The ankle of a prosthetic foot rocks on a 12 mm axle. Your part holds that axle above the leaf springs. The datum is the upper leaf's flat top face, at the line of two 6.6 mm holes, 15 mm either side of the middle. The two leaves are 12 mm thick together, with room below for M6 heads.

The axle runs across the foot, 23.5 mm above the datum. It turns in two flanged bushes, 14 mm outside and 9 mm long, with 20 × 1 mm flanges. The ankle's fork leaves 25.2 mm between its cheeks; their eyes sweep a radius of 10.5 mm round the axle, and its roof lies 11 mm above the axle. A bumper begins 10.3 mm behind the hole line, and a moving stop comes within 9 mm ahead of it.

The axle pulls up with 5.7 kN and pushes along the leaf with up to 3 kN, every step. It's wet in there. 1,000 a year.

The tipping load settles the foot. 3 kN at 23.5 mm is 70 N m. Two M6 bolts at 10 N m clamp with about 8.3 kN each, and 10.9 kN remains after the axle's pull. The foot is 17 mm long with 1 mm rounded edges, so it resists with 10.9 × 7.5 = 82 N m. The 13 mm body alone would give 60 N m and rock.

Against sliding, 10 N m is too little. At a friction of 0.2, 10.9 kN holds only 2.2 kN of the 3 kN push, and the keel would shift in the 6.6 mm holes. So the bolts must be class 10.9 cap screws, tightened to 15 N m on clean, dry faces. Button heads won't do: they bear only 80% of a cap screw's load. They then clamp with 12.5 kN each, and the 19.3 kN that remains holds 3.9 kN. It also raises the foot's resistance to tipping to 145 N m. The 13 mm body alone would then give 19.3 × 5.5 = 106 N m and no longer rock; the foot raises the margin over 70 N m from 1.5 to 2.1.

The keel is aluminium 7075-T6, milled from both flanks and anodised. Its base is 42 mm wide and 10 mm high, which gives the bolts 10 mm of thread and stays 3 mm below the fork's eyes.

In the middle rises a lug 23 mm wide. With two 1 mm flanges it fills 25 mm of the fork's 25.2. It is rounded at 9.5 mm about the axle, 1.5 mm clear of the roof. One 14 H7 bore takes both bushes, with chamfered mouths for the bend at their flanges. A 10 mm radius leads from lug to base.

The model, in FreeCAD:

```python
"""Keel."""

import math
import FreeCAD as App
import Part
from FreeCAD import Vector

KEEL_L, KEEL_W, KEEL_T, KEEL_EDGE = 13, 42, 10, 1
KEEL_FOOT_L, KEEL_FOOT_T, KEEL_WAIST_R = 17, 2.5, 10  # it spreads to a foot on which it can't rock
PIVOT_H, LUG_R, LUG_W = 23.5, 9.5, 23
KEEL_BOLT_Y = 15
KEEL_BOLT_D = 6
BUSH_D = 14
BUSH_T = 1
KEEL_BOLTS = [(0, side * KEEL_BOLT_Y) for side in (-1, 1)]


def tangent(point, centre, radius, side):
    """Where a line from the point touches the circle."""
    reach = point - centre
    angle = math.atan2(reach.z, reach.x) + side * math.acos(radius / reach.Length)
    return centre + Vector(math.cos(angle), 0, math.sin(angle)) * radius


def keel_profile():
    back, front = (tangent(Vector(side * KEEL_L / 2, 0, KEEL_T), Vector(0, 0, PIVOT_H), LUG_R, side) for side in (-1, 1))
    flank = [(KEEL_FOOT_L / 2, 0), (KEEL_FOOT_L / 2, KEEL_FOOT_T), (KEEL_L / 2, KEEL_T)]
    points = [Vector(-x, 0, z) for x, z in flank[::-1]] + [Vector(x, 0, z) for x, z in flank]
    outline = Part.makePolygon([back] + points + [front])
    top = Part.Arc(front, Vector(0, 0, PIVOT_H + LUG_R), back).toShape()
    return Part.Face(Part.Wire(outline.Edges + [top]))


def long_edges(shape, z):
    """The edges along the keel at a height."""
    return [e for e in shape.Edges if abs(e.CenterOfMass.y) < 1e-3 and abs(e.CenterOfMass.z - z) < 1e-3]


profile = keel_profile()
keel = profile.translated(Vector(0, -KEEL_W / 2, 0)).extrude(Vector(0, KEEL_W, 0))
keel = keel.makeFillet(KEEL_WAIST_R, long_edges(keel, KEEL_T))
keel = keel.makeFillet(KEEL_EDGE, long_edges(keel, 0))

for side in (-1, 1):
    y = side * (LUG_W + KEEL_W) / 2
    keel = keel.cut(Part.makeBox(2 * KEEL_L, KEEL_W, 2 * PIVOT_H, Vector(-KEEL_L, y - KEEL_W / 2, KEEL_T)))
for x, y in KEEL_BOLTS:
    keel = keel.cut(Part.makeCylinder(KEEL_BOLT_D / 2, KEEL_T + 2, Vector(x, y, -1)))

# H7 seat of the two bushes, chamfered for the bend of their flanges
keel = keel.cut(Part.makeCylinder(BUSH_D / 2, LUG_W + 2, Vector(0, -LUG_W / 2 - 1, PIVOT_H), Vector(0, 1, 0)))
for side in (-1, 1):
    keel = keel.cut(Part.makeCone(BUSH_D / 2 + BUSH_T, BUSH_D / 2, BUSH_T,
                                  Vector(0, side * LUG_W / 2, PIVOT_H), Vector(0, -side, 0)))

result = keel
Part.show(result)
```
